- Ends the outward run of a slide's middle member: it travels in a slot of the fixed member and meets the slot's end.
- Datum: the outboard face of the middle member, a 1 mm sheet with a 4.1 mm hole, countersunk at 90° to 5.3 mm on its inboard face.
- Fixed member: from 0.41 to 1.61 mm outboard. Slot 7.3 mm wide; the corners of its end have a radius of 3.25 mm.
- Beyond the slot, a tongue of another member can lie in the way, from 2.1 mm outboard.
- Inboard, a lever's nose sweeps 0.1 mm from the sheet, across the edge of the hole.
- Load: 125 N along the slot, with steel-on-steel knocks.
- 50,000 a year, dry air.

A round headed block does this with no need to be turned the right way. The head is 6.5 mm across, so its radius matches the slot's corners, and it keeps 0.4 mm a side on the way there. It stands 1.4 mm high, 0.7 mm short of the tongue.

Less the 0.2 mm chamfer on its rim, 0.79 mm of that height bears on the slot. Centred, the block first touches the 0.8 mm flat between the corners, on a line. Knocks will bed it in by a few hundredths; over the whole flat it then bears 125 / (0.8 × 0.79) = 198 MPa, and the corners begin to share the load. The 4 mm shank sees only 10 MPa in shear.

Cold-heading steel C10C, headed in one blow and zinc plated, is soft enough to set. The tail fills the countersink flush, because the lever passes only 0.1 mm away.

The part in FreeCAD (millimetres):

```python
"""Stop block, as set. z runs outboard from the sheet's inboard face, so the brief's datum is at z = 1."""

import FreeCAD as App
import Part
from FreeCAD import Vector

MIDDLE_T = 1
BLOCK_SHANK = 4
BLOCK_D = 6.5
BLOCK_H = 1.4
RIVET_PLAY = 0.1
SINK_DEPTH = 0.6
HEAD_EDGE = 0.2


def flush(d, z=0, way=1):
    """A rivet's end as it fills its countersink in the face at z."""
    depth = SINK_DEPTH + RIVET_PLAY / 2
    return [(d / 2 + depth, z), (d / 2, z + way * depth)][::way]


def headed(shank, d, z, h):
    return [(shank / 2, z), (d / 2, z), (d / 2, z + h - HEAD_EDGE), (d / 2 - HEAD_EDGE, z + h)]


STOP_BLOCK = flush(BLOCK_SHANK) + headed(BLOCK_SHANK, BLOCK_D, MIDDLE_T, BLOCK_H)
profile = STOP_BLOCK

points = [Vector(r, 0, z) for r, z in [(0, profile[0][1]), *profile, (0, profile[-1][1])]]
face = Part.Face(Part.makePolygon(points + points[:1]))
result = face.revolve(Vector(0, 0, 0), Vector(0, 0, 1), 360)

Part.show(result)
```
